- Carries a drone's motor on the end of its arm and houses the speed controller.
- Datum: rotor axis z, arm axis x, crossing at the origin; the arm arrives from −x.
- Arm: carbon tube, 40 mm outside, ending at x = −33, with a 3.3 mm rivet hole in its underside at x = −44.
- Motor: foot at z = 23, 47 mm across, with a 27.94 mm pilot and four M4 threads on a 38 mm circle. The rotor above is 92 mm across and clears the foot's plane by 1.5 mm.
- Controller: 52 × 40 × 14 mm, centred at x = 3, with a plug socket out to y = 36, standing on a flat cover whose top is z = 1. Three M3 screws hold the cover, 41 mm from the axis at 0°, 120° and 240°.
- Supply plug, 16 × 8 mm, on the far end of the controller's leads, is threaded into the tube through a grommet for a 22 × 12 mm slot in 3 mm.
- Motor plug passes a grommet for a 17 mm hole in 3 mm, centred at y = −33.5.
- Loads: 130 N lift, 5.5 N m torque.
- Wet. 1,200 a year.

The rotor must stand square to the arm, so the motor's seat and the tube's bore belong in one piece. I mill it from 6061-T6 and anodise it.

The pod is a cup open below, 92 mm across like the rotor above it. Its walls are 2 mm and its deck 3 mm, which suits both the M4 screws and the grommet. Inside there are 19 mm of height for the 14 mm controller and its leads. Three 9 mm bosses take the cover's screws.

The sleeve holds 45 mm of tube in a 40.05 mm bore. At its mouth the lift bends it with 130 × 0.078 = 10 N m. Flanges at both sides are slit along the arm's middle plane and drawn together by four M3 screws; a rivet hole below fixes the angle for good.

A 3 mm wall stops the tube. Its 22 × 12 mm slot sits 9.5 mm above the arm's axis, level with the controller's room.

CAD program (build123d, mm):

```python
"""Motor mount."""

from math import cos, pi, sin, sqrt
from build123d import *

PITCH = {3: 0.5, 4: 0.7, 5: 0.8, 8: 1.25}
CLEAR = {3: 3.4, 4: 4.5, 5: 5.5, 8: 8.4}
CORNER = 5.2  # inside corners left by a 10 mm cutter
LEAD_IN = 0.5
SLIT = 1.2
TUBE_SEAT = 40.05
RIVET_HOLE = 3.3
POD_D = 92
POD_WALL = 2
POD_Z0 = 1
POD_Z1 = 23
POD_DECK = 3
SLEEVE_D, SLEEVE_X, NECK_X, NECK_BACK_X, TUBE_END_X = 45, -78, -47, -30, -33
CLAMP_Y, CLAMP_H, CLAMP_END_X, CLAMP_XS, CLAMP_SCREW_Y, CLAMP_SEAT_Z, SPOT_D, NOTCH_D = 30, 12, -53, (-72, -60), 26.2, 5.5, 6.2, 6
LEAD_SLOT = (22, 12)
LEAD_HOLE_Z = 9.5
MOUNT_RIVET_X = -44
PHASE_HOLE_R = 33.5
PHASE_HOLE = 17
COVER_SCREW_R, COVER_ANGLES, COVER_BOSS_D = 41, (0, 120, 240), 9
MOTOR_PCD = 38
PILOT_D = 28


def corners(length, width):
    return [(x * length / 2, y * width / 2) for x in (-1, 1) for y in (-1, 1)]


CUT, KEEP = Mode.SUBTRACT, Mode.INTERSECT


def bar(start, end, d, mode=Mode.ADD):
    """A cylinder from one point to another."""
    start, end = Vector(start), Vector(end)
    add(Solid.make_cylinder(d / 2, (end - start).length, Plane(start, z_dir=end - start)), mode=mode)


def block(xs, ys, zs, mode=Mode.ADD):
    """A box between two values on each axis."""
    low, high = zip(*map(sorted, (xs, ys, zs)))
    add(Solid.make_box(*(b - a for a, b in zip(low, high)), Plane(low)), mode=mode)


def holes(places, d, depth):
    """Holes that run along -z of each place, from just above it."""
    add([Solid.make_cylinder(d / 2, depth + 1, Plane(place * Pos(0, 0, -depth))) for place in places], mode=CUT)


def tapped(start, way, d, depth):
    """A blind thread, with the tap drill's hole going on under it."""
    start, way = Vector(start), Vector(way).normalized()
    bar(start - way, start + way * depth, d, CUT)
    bar(start, start + way * (depth + 2 * PITCH[d]), d - PITCH[d], CUT)


def outline(points, radii=None, plane=Plane.XY):
    """A closed polygon; radii gives the corners that are rounded, by their number."""
    with BuildSketch(plane) as sketch:
        with BuildLine():
            Polyline(*points, close=True)
        make_face()
        for k, radius in (radii or {}).items():
            fillet(sketch.vertices().sort_by_distance(Vector(*points[k]))[0], radius)
    return sketch.sketch


def spin(points, mode=Mode.ADD, place=Location()):
    """Revolves a polygon of (radius, z) about z."""
    add(place * Solid.revolve(outline(points, plane=Plane.XZ).face(), 360, Axis.Z), mode=mode)


def inside_corners(sketch):
    """The re-entrant corners of the sketch that is being built."""
    face = sketch.sketch_local.face()
    ring = [Vector(cos(k * pi / 12 + 0.1), sin(k * pi / 12 + 0.1)) * 0.05 for k in range(24)]
    return [v for v in face.vertices() if sum(face.is_inside(Vector(v) + step) for step in ring) > 13]


def rectangle(xs, ys, mode=Mode.ADD):
    with Locations((sum(xs) / 2, sum(ys) / 2)):
        Rectangle(abs(xs[1] - xs[0]), abs(ys[1] - ys[0]), mode=mode)


def round_holes(points, d):
    with Locations(*points):
        Circle(d / 2, mode=CUT)


def at(place, x=0, y=0, z=0):
    return [round(v, 3) for v in (place * Pos(x, y, z)).position]


def flat_points(places):
    return [tuple(at(place)[:2]) for place in places]


COVER_HOLES = flat_points(Rot(0, 0, angle) * Pos(COVER_SCREW_R, 0, 0) for angle in COVER_ANGLES)
MOTOR_HOLES = corners(MOTOR_PCD / sqrt(2), MOTOR_PCD / sqrt(2))
CLAMP_HOLES = [(x, y) for x in CLAMP_XS for y in (-CLAMP_SCREW_Y, CLAMP_SCREW_Y)]
CLAMP_NOTCHES = [(sum(CLAMP_XS) / 2, y) for y in (-CLAMP_Y, CLAMP_Y)]
COVER_THREAD = 7

neck = (-SLEEVE_D / 2, SLEEVE_D / 2)
with BuildPart() as mount:
    with BuildSketch(Plane.YZ.offset(SLEEVE_X)) as section:
        Circle(SLEEVE_D / 2)
        Rectangle(2 * CLAMP_Y, CLAMP_H)
        fillet(inside_corners(section), CORNER)
    extrude(amount=NECK_BACK_X - SLEEVE_X)
    with BuildSketch() as plan:
        rectangle((SLEEVE_X, NECK_BACK_X), neck)
        rectangle((SLEEVE_X, CLAMP_END_X), (-CLAMP_Y, CLAMP_Y))
        fillet(inside_corners(plan), CORNER)
        fillet([v for v in plan.vertices() if abs(v.Y) > CLAMP_Y - 0.1], 2)
    extrude(amount=SLEEVE_D, both=True, mode=KEEP)
    with BuildSketch(Plane.XY.offset(POD_Z0)) as cup:
        Circle(POD_D / 2)
        rectangle((NECK_X, 0), neck)
        fillet(inside_corners(cup), CORNER)
    extrude(amount=POD_Z1 - POD_Z0)
    # Room for the speed controller
    with BuildSketch(Plane.XY.offset(POD_Z0)) as room:
        Circle(POD_D / 2 - POD_WALL)
        rectangle((-POD_D, NECK_BACK_X), (-POD_D, POD_D), CUT)
        round_holes(COVER_HOLES, COVER_BOSS_D)
        offset(amount=-CORNER)
        offset(amount=CORNER)
    extrude(amount=POD_Z1 - POD_DECK - POD_Z0, mode=CUT)
    depth = TUBE_END_X - SLEEVE_X
    spin([(0, 0), (TUBE_SEAT / 2 + LEAD_IN, 0), (TUBE_SEAT / 2, LEAD_IN), (TUBE_SEAT / 2, depth), (0, depth)], CUT, Pos(SLEEVE_X, 0, 0) * Rot(0, 90, 0))
    # The arm's XT60 plug passes this slot
    with BuildSketch(Plane.YZ.offset(TUBE_END_X)):
        with Locations((0, LEAD_HOLE_Z)):
            SlotOverall(*LEAD_SLOT)
    extrude(amount=NECK_BACK_X + 1 - TUBE_END_X, mode=CUT)
    bar((MOUNT_RIVET_X, 0, -SLEEVE_D), (MOUNT_RIVET_X, 0, 0), RIVET_HOLE, CUT)
    holes([Pos(x, y, CLAMP_H) for x, y in CLAMP_NOTCHES], NOTCH_D, 2 * CLAMP_H)
    block((SLEEVE_X, CLAMP_END_X), (-CLAMP_Y, CLAMP_Y), (-SLIT / 2, SLIT / 2), CUT)
    for x, y in CLAMP_HOLES:
        bar((x, y, CLAMP_SEAT_Z), (x, y, CLAMP_H), SPOT_D, CUT)
        bar((x, y, 0), (x, y, CLAMP_H), CLEAR[3], CUT)
        bar((x, y, 0), (x, y, -CLAMP_H), 3, CUT)
    holes([Pos(0, 0, POD_Z1)], PILOT_D, POD_DECK)
    holes([Pos(x, y, POD_Z1) for x, y in MOTOR_HOLES], CLEAR[4], POD_DECK)
    # The motor's MT60 plug passes this hole and its grommet
    holes([Pos(0, -PHASE_HOLE_R, POD_Z1)], PHASE_HOLE, POD_DECK)
    for x, y in COVER_HOLES:
        tapped((x, y, POD_Z0), (0, 0, 1), 3, COVER_THREAD)

result = mount.part
```
